A robot's forearm is a hollow link that carries the wrist drive between two side walls. Needed: the wall at the rear end of that drive. Measure along the forearm from the centre of its root joint, and sideways from its middle plane.

1. Root at 0: an elbow plate lies 31 sideways, with four holes for M4 screws on a 27 mm circle, at 45 degrees to the forearm's line.
2. Spacer blocks at 100 and 142: side faces 13.5 sideways, each with two M3 threads diagonally 6 mm along and 6 mm across from its centre: seen from outside with the wrist to the right, one is up and to the right, the other down and to the left.
3. Wrist drive at 245: 48 mm across, rear face 26 sideways, with a spigot 21.96 mm across and 4 high that must be centred.

The elbow's peak torque of 28 N m passes through the forearm. Leads run between the walls. Production is 200 a year.

Three levels have to be met: 31 mm at the root, 13.5 at the spacers and 26 at the wrist drive. I mill the wall from a block of 6061 in two set-ups and join the levels by tangent arcs.

The root is 5.5 mm thick, which gives the M4 screws threads in the wall itself; no nuts are needed inside. Its end is rounded at 22 mm, and the wrist end at 26 mm to cover the drive.

Between them the wall narrows to 4.5 x 32 mm. Even alone under 28 N m it has 28,000 / (4.5 x 32² / 6) = 36 MPa, about 40 at the screws, so for this torque the second wall is a reserve in strength and mainly adds stiffness. Sideways it is needed: the robot's waist joint also peaks at 28 N m, and 28 N m sideways would put 28,000 / (32 x 4.5² / 6) = 259 MPa into one wall alone, close to the yield of about 275.

At the wrist a 22 mm bore takes the drive's spigot. The housing also enters a recess 0.5 deep, but with 0.25 mm of room all round, so only the spigot centres it. The M3 screws into the spacers are countersunk.

The part in CadQuery (millimetres):

```python
"""Forearm idler plate."""

from math import sqrt

import cadquery as cq

CLEAR = {2: 2.4, 2.5: 2.9, 3: 3.4, 4: 4.5, 5: 5.5, 6: 6.6, 8: 9}
SUNK_HEAD = 2.24  # ISO 10642: head diameter over thread diameter
DRIVE_D, DRIVE_L = 48, 52
FLANGE_Z = 5
SPIGOT_D = 22
SEAT_DEPTH = 0.5
SEAT_PLATE = 4
FOREARM = 245
EYE_R, WAIST_DEPTH, WAIST_WIDTH, PLATE_T, PLATE_EDGE = 26, 32, 36, 4.5, 1.2
INNER_Y = DRIVE_L / 2 + SEAT_PLATE  # outer face of the plates that hold a drive
OUTER_Y = DRIVE_L / 2 + FLANGE_Z  # inner face of the plates that it turns
FOREARM_BENDS = (24, 90, 152, 214)
FOREARM_SPACERS = (100, 142)
FOREARM_BLEND, ROOT_R, ROOT_CIRCLE = 300, 22, 27
SPACER_SCREW = 6
WAIST_Y = WAIST_WIDTH / 2 - PLATE_T
SEAT_Y = DRIVE_L / 2 - SEAT_DEPTH


def ogee(profile, a, b):
    """Two arcs that lead from one level to another."""
    middle = ((a[0] + b[0]) / 2, (a[1] + b[1]) / 2)
    return profile.lineTo(*a).tangentArcPoint(middle, relative=False).tangentArcPoint(b, relative=False)


def link_outline():
    """Side view of a link: two eyes, blended into a slim waist."""
    half = WAIST_DEPTH / 2
    rise = half + FOREARM_BLEND  # height of the blends' centres
    root_reach = sqrt((ROOT_R + FOREARM_BLEND) ** 2 - rise**2)
    tip_reach = sqrt((EYE_R + FOREARM_BLEND) ** 2 - rise**2)
    k_root = ROOT_R / (ROOT_R + FOREARM_BLEND)
    k_tip = EYE_R / (EYE_R + FOREARM_BLEND)
    root_x, root_z = root_reach * k_root, rise * k_root
    tip_x, tip_z = FOREARM - tip_reach * k_tip, rise * k_tip
    return (
        cq.Workplane("XZ")
        .moveTo(root_reach, half)
        .lineTo(FOREARM - tip_reach, half)
        .tangentArcPoint((tip_x, tip_z), relative=False)
        .threePointArc((FOREARM + EYE_R, 0), (tip_x, -tip_z))
        .tangentArcPoint((FOREARM - tip_reach, -half), relative=False)
        .lineTo(root_reach, -half)
        .tangentArcPoint((root_x, -root_z), relative=False)
        .threePointArc((-ROOT_R, 0), (root_x, root_z))
        .tangentArcPoint((root_reach, half), relative=False)
        .close()
    )


# Top view of the side plate: outer face from root to tip, inner face back
b1, b2, b3, b4 = FOREARM_BENDS
start, end = -EYE_R - 5, FOREARM + EYE_R + 5
plan = cq.Workplane("XY").moveTo(start, -OUTER_Y)
plan = ogee(plan, (b1, -OUTER_Y), (b2, -WAIST_WIDTH / 2))
plan = ogee(plan, (b3, -WAIST_WIDTH / 2), (b4, -INNER_Y))
plan = plan.lineTo(end, -INNER_Y).lineTo(end, -SEAT_Y)
plan = ogee(plan, (b4, -SEAT_Y), (b3, -WAIST_Y))
plan = ogee(plan, (b2, -WAIST_Y), (b1, -SEAT_Y))
plan = plan.lineTo(start, -SEAT_Y).close()

plate = plan.extrude(EYE_R + 1, both=True).intersect(link_outline().extrude(2 * EYE_R))

# Rim of the outer face
plate = (
    plate.faces()
    .filter(lambda f: f.normalAt().y < -0.5)
    .edges("not |Z")
    .chamfer(PLATE_EDGE)
)

# Spacer screws
plate = (
    plate.copyWorkplane(cq.Workplane("XZ", origin=(0, -WAIST_WIDTH / 2, 0)))
    .pushPoints([(x + k * SPACER_SCREW, k * SPACER_SCREW) for x in FOREARM_SPACERS for k in (-1, 1)])
    .cskHole(CLEAR[3], SUNK_HEAD * 3, 90)
)

# Root screws
plate = (
    plate.copyWorkplane(cq.Workplane("XZ", origin=(0, -OUTER_Y, 0)))
    .polarArray(ROOT_CIRCLE / 2, 45, 360, 4)
    .hole(4)
)

# Spigot seat, from the inner face
plate = (
    plate.copyWorkplane(cq.Workplane("ZX", origin=(0, -SEAT_Y, 0)))
    .pushPoints([(0, FOREARM)])
    .cboreHole(SPIGOT_D, DRIVE_D + 0.5, SEAT_DEPTH)
)

result = plate
```
